The left half of the cover behind a robot's shoulders keeps hands and dust off a belt drive and the electronics. Origin: shoulder axis at the robot's mid-plane; x left, y rearward, z up, in mm.

- Meets a mirrored half at x = 0.
- The frame's flank at x = 22.5 has M3 threads at (y, z) = (101.85, 12), (151, 21.5) and (151, -21.5).
- Inside: a belt drive out to x = 38.5, from the shoulder to y = 93; boards and leads out to x = 49.3, y 80 to 156, z -49 to 43.
- A drum of 46 radius lies on the shoulder axis; it stands still up to x = 38.5 and turns beyond.
- The frame's keel passes down at x up to 22.5, y 44 to 86.
- A connector box fills x up to 36, z below -27.2, from y = 150.3 back; its lug reaches x = 14, z = -17.5.
- The foot lies below z = -53.5, and ahead of y = 74.5 below z = -36. Under the keel its saddle runs on to y = 85, at x up to 18 and z -48 to -36, with screw heads down to z = -53. It is fitted from below, after the cover.
- The head tilts back over the waist. Its underside comes down to z = 35.1 near y = 62, and its neck, at x up to 31.5, to (y, z) = (30.7, 35.3).
- Load: knocks only. Dry, dusty use. 20 a year.

Twenty a year don't pay for a mould, so the cover is printed in PA12 powder and painted. That also allows deep bosses and an undercut shape in one piece.

The wall is 1.8 mm. A narrow waist, 42 mm from the middle, covers the belt, and a wider box of 52 mm covers the boards. This leaves 0.9 mm beside the widest leads. The box's corners are rounded by 14 mm and its outer edges by 5 mm.

Three bosses reach inward to the frame. Each screw head sits at the bottom of a 6.2 mm well, on 4 mm of nylon, so a short M3 screw clamps the cover on metal without bending its wall.

The front edge clears the drum, whose outer part turns, by 0.8 mm. The openings for the connector box have 0.3 mm all round, and the edge stops 0.15 mm short of the mid-plane, so paint and print error don't hold the halves apart. The flank has a shallow round recess, 44 mm across.

The opening for the keel and the saddle follows both closely, for dusty use. It starts at y = 43, 1 mm ahead of the keel, and leaves 0.6 mm beside it. Below z = -37 it reaches only to x = 18.6 and y = 86, which leaves 0.6 mm beside the saddle and 1 mm behind it. A plain opening as wide as the keel, from y = 37, would leave 7 mm ahead of the keel and 5 mm beside the saddle. The strip in front of it would be only about 4 mm wide, and a pull of about 5 N at its end could break it. Here the strip is about 10 mm wide and 23 mm long. It is still free at the mid-plane, and a pull of about 12 N can break it, so the cover must not be held there.

The model, in CadQuery:

```python
"""Left torso cover."""

import math
import cadquery as cq

CLEAR = {1.6: 1.8, 2: 2.4, 2.5: 2.9, 3: 3.4, 4: 4.5, 5: 5.5, 6: 6.6}
CAP_HEAD = {1.6: 3, 2: 3.8, 2.5: 4.5, 3: 5.5, 4: 7, 5: 8.5}
GT_5M = (5, 0.57, 1.9, 3, 2)
PITCH_TEETH = 44
PINION_TEETH = 20
PITCH_BELTS = {"left": 315, "right": 420}
KEEL_Y = (45, 85)
KEEL_HALF = 18  # of the foot's saddle, under the keel
DRUM_R = 46
FRAME_HALF = 22.5
BEAM_HALF = 27
BEAM_END = 156
KEEL = -36  # the keel's underside
COVER_WALL, SEAM = 1.8, 0.15
WAIST_HALF, WAIST_Z = 42, 33
REAR_HALF, REAR_Y, REAR_Z, REAR_ROUND = 52, (76, 160), (-52, 48), 14
PORT_HALF, PORT_Y, PORT_TOP, PORT_LUG = 36, (150.3, 184), -27.2, (14, -17.5, 5)  # the connector box; its lug's half width, top and thickness


def centre_distance(belt, length, teeth, pinion):
    """Between two pulleys on a stock belt."""
    free, step = length - (teeth + pinion) * belt[0] / 2, (teeth - pinion) * belt[0] / math.pi
    return round((free + math.sqrt(free**2 - 2 * step**2)) / 4, 1)


PITCH_MOTOR_Y = {side: centre_distance(GT_5M, length, PITCH_TEETH, PINION_TEETH) for side, length in PITCH_BELTS.items()}


def block(x, y, z):
    """A box between two limits on each axis."""
    return cq.Workplane().box(x[1] - x[0], y[1] - y[0], z[1] - z[0], centered=False).translate((x[0], y[0], z[0]))


RIB_Y = sum(PITCH_MOTOR_Y.values()) / 2
COVER_SCREWS = [(RIB_Y, 12), (BEAM_END - 5, 21.5), (BEAM_END - 5, -21.5)]  # (y, z)
SCREW_SEAT = FRAME_HALF + 4  # where the heads bear


def rear_body(inset):
    """Half of the rear torso: the waist over the belts and the box for the boards."""
    box = (
        block((0, REAR_HALF - inset), (REAR_Y[0] + inset, REAR_Y[1] - inset), (REAR_Z[0] + inset, REAR_Z[1] - inset))
        .edges("|X")
        .fillet(REAR_ROUND - inset)
        .faces(">X")
        .edges()
        .fillet(5 - inset)
    )
    shift = inset * math.tan(math.atan2(3, 20) / 2)  # of the bend, as the walls move inward
    half = WAIST_Z - inset
    waist = (
        cq.Workplane("YZ")
        .polyline([
            (20 - shift, -half - 3),
            (40 - shift, -half),
            (REAR_Y[0] + 20, -half),
            (REAR_Y[0] + 20, half),
            (40 - shift, half),
            (20 - shift, half + 3),
        ])
        .close()
        .extrude(WAIST_HALF - inset)
        .edges("|X")
        .filter(lambda e: 30 < e.Center().y < 50)
        .fillet(20 + inset)
    )
    return box.union(waist)


cover = (
    rear_body(0)
    .cut(cq.Workplane("YZ").circle(DRUM_R + 0.8).extrude(REAR_HALF))
    .cut(rear_body(COVER_WALL))
)

# screw posts
posts = cq.Workplane("YZ", origin=(FRAME_HALF, 0, 0)).pushPoints(COVER_SCREWS).circle(4.2).extrude(REAR_HALF - 1 - FRAME_HALF)
side = cq.Workplane("YZ", origin=(REAR_HALF, 0, 0))
cover = (
    cover.union(posts)
    .copyWorkplane(side)
    .pushPoints(COVER_SCREWS)
    .cboreHole(CLEAR[3], CAP_HEAD[3] + 0.7, REAR_HALF - SCREW_SEAT, REAR_HALF - FRAME_HALF)
)

cover = cover.cut(block((-FRAME_HALF, FRAME_HALF + 0.6), (KEEL_Y[0] - 2, KEEL_Y[1] + 2), (KEEL - 1, -BEAM_HALF)))  # for the keel
cover = cover.cut(block((-KEEL_HALF, KEEL_HALF + 0.6), (KEEL_Y[0] - 2, KEEL_Y[1] + 1), (REAR_Z[0] - 1, KEEL)))  # for the foot's saddle, which is narrower
for half, top in ((PORT_HALF, PORT_TOP), PORT_LUG[:2]):
    cover = cover.cut(
        block(
            (-half - 2 * SEAM, half + 2 * SEAM),
            (PORT_Y[0] - 2 * SEAM, PORT_Y[1]),
            (REAR_Z[0] - 2 * SEAM, top + 2 * SEAM),
        )
    )  # round the connector box

cover = cover.cut(side.center(PITCH_MOTOR_Y["right"], 0).circle(44 / 2).extrude(-0.6))
cover = cover.cut(block((-1, SEAM), (0, REAR_Y[1] + 1), (REAR_Z[0] - 1, REAR_Z[1] + 1)))

result = cover
```
